When a robot's swing axis overruns, an aluminium sleeve, 60 mm outside, 49 mm bore and 56 mm long, its bore chamfered by 0.5 mm, is crushed endwise in a pocket of the base; this piece closes each end of the sleeve and guides it as it is pushed along. From the sleeve's axis, two 10 mm guide rods run parallel to it, 28 mm behind and 32 mm above and below. A steel stop arm presses on one end piece, its tip reaching 10 mm behind the axis, and the other end piece meets the pocket's wall, with a peak of 225 kN. The pocket leaves 48 mm below the axis, 50 above and 59 behind. We need 800 a year; the pocket is covered but not sealed.

The piece has to spread a narrow push over a thin ring and still slide freely. The sleeve's end is 864 mm², so at 225 kN it presses with 260 MPa. I therefore mill the piece from quenched and tempered 42CrMo4 flat bar, in two set-ups.

A 6 mm plate covers the whole end of the sleeve, and its front edge follows the sleeve about 1 mm outside it. Toward the back it widens to 82 mm to take in both rods. Their holes are 10.5 mm, which leaves 0.25 mm all round for errors in their places. The slider doesn't bind when it is pushed off centre, even at its front edge, 59 mm from the rods: the two plates guide it over 68 mm, so it would jam only at a friction above 68 / (2 x 59) = 0.58.

A spigot 7 mm long and 0.08 mm larger than the bore is pressed into the sleeve. It holds the two together without screws, and a crushed set is changed as one. Blackening doesn't build up in the holes, but it keeps rust off only while it holds oil, so the piece is oiled after blackening.

CAD program (CadQuery, mm):

```python
"""Stop slider. One of the two plates that are pressed into the crush sleeve.

The origin lies on the sleeve's axis, in the plane of its end; x points forward, away from the rods, y up and z into the sleeve.
"""

import cadquery as cq

STOP_ROD = 10
STOP_ROD_AT = (-28, 32)
SLEEVE_BORE = 49
SLEEVE_SPIGOT = SLEEVE_BORE + 0.08
SLEEVE_SPIGOT_L = 7

STOP_ROD_SPOTS = [(STOP_ROD_AT[0], k * STOP_ROD_AT[1]) for k in (1, -1)]
SLIDER_T, SLIDER_SHAPE = 6, [(31, 23), (-37, 44), (-37, -44), (31, -23)]

plate = (
    cq.Workplane("XY")
    .polyline(SLIDER_SHAPE)
    .close()
    .extrude(-SLIDER_T)
    .edges("|Z and >X")
    .fillet(30)
    .edges("|Z and <X")
    .fillet(9)
    .faces(">Z")
    .workplane(origin=(0, 0, 0))
    .circle(SLEEVE_SPIGOT / 2)
    .extrude(SLEEVE_SPIGOT_L)
    .pushPoints(STOP_ROD_SPOTS)
    .hole(STOP_ROD + 0.5)
)

result = plate
```
